For the oil-filled dampers of a model truck's front axle we need the piece that closes the tube, guides the rod and holds its seal. Two a truck, 400 a year.

The tube is aluminium, 9 mm outside, with a 7 mm bore; its open end is the datum, with z into the tube. The rod is stainless steel, 3 mm thick, and moves 20 mm. The seal is a 3 x 1 mm O-ring, and a separate washer, 1 mm thick, shuts it in from the tube's side.

When the axle hangs, the piston comes to rest at z 3 and should land on this piece with up to 20 N. When the axle is fully up, the rod's ball end comes to z −1.3. The oil is silicone, 350 cSt, and the rod brings in dust and water.

A rod that slides 20 mm at a time wants a bearing metal, and the piece is round, so it is turned from free-cutting brass.

A flange, 9 mm across and 1 mm thick, sits flush with the tube and stays 0.3 mm clear of the ball end. Behind it a spigot of 7.02 mm is pressed 3 mm into the bore. Its end lies at z 3, where the piston lands, so the gland is also the stop. The flange can't take that push, since it points outward, so the press fit must hold the 20 N; that is to be tested.

The rod runs in a 3.1 mm bore, 1.6 mm long. The seal's pocket is 4.7 mm wide. That leaves 0.85 mm beside the rod for a 1 mm ring, a squeeze of 15 %. It is 2.4 mm deep: 1 mm for the washer and 1.4 mm for the ring, which needs room to spread. The wall round it is still 1.16 mm.

The part in CadQuery (millimetres):

```python
"""Damper gland."""

import cadquery as cq

PRESS = 0.02
LEAD = 0.3
ROD_END_L = 12
DAMPER_STROKE = 20

GLAND_Z = ROD_END_L + DAMPER_STROKE / 2 + 0.3  # z of the damper's pieces is from the lower ball
DAMPER_BORE = 7
SEAL_D = 4.7

result = (
    cq.Workplane("XY", origin=(0, 0, GLAND_Z))
    .circle(9 / 2)
    .extrude(1)
    .faces("<Z")
    .edges()
    .chamfer(LEAD)
    .faces(">Z")
    .workplane()
    .circle((DAMPER_BORE + PRESS) / 2)
    .extrude(3)
    .faces(">Z")
    .edges()
    .chamfer(LEAD)
    .faces(">Z")
    .workplane()
    .cboreHole(3.1, SEAL_D, 4 - 1.6)
)
```
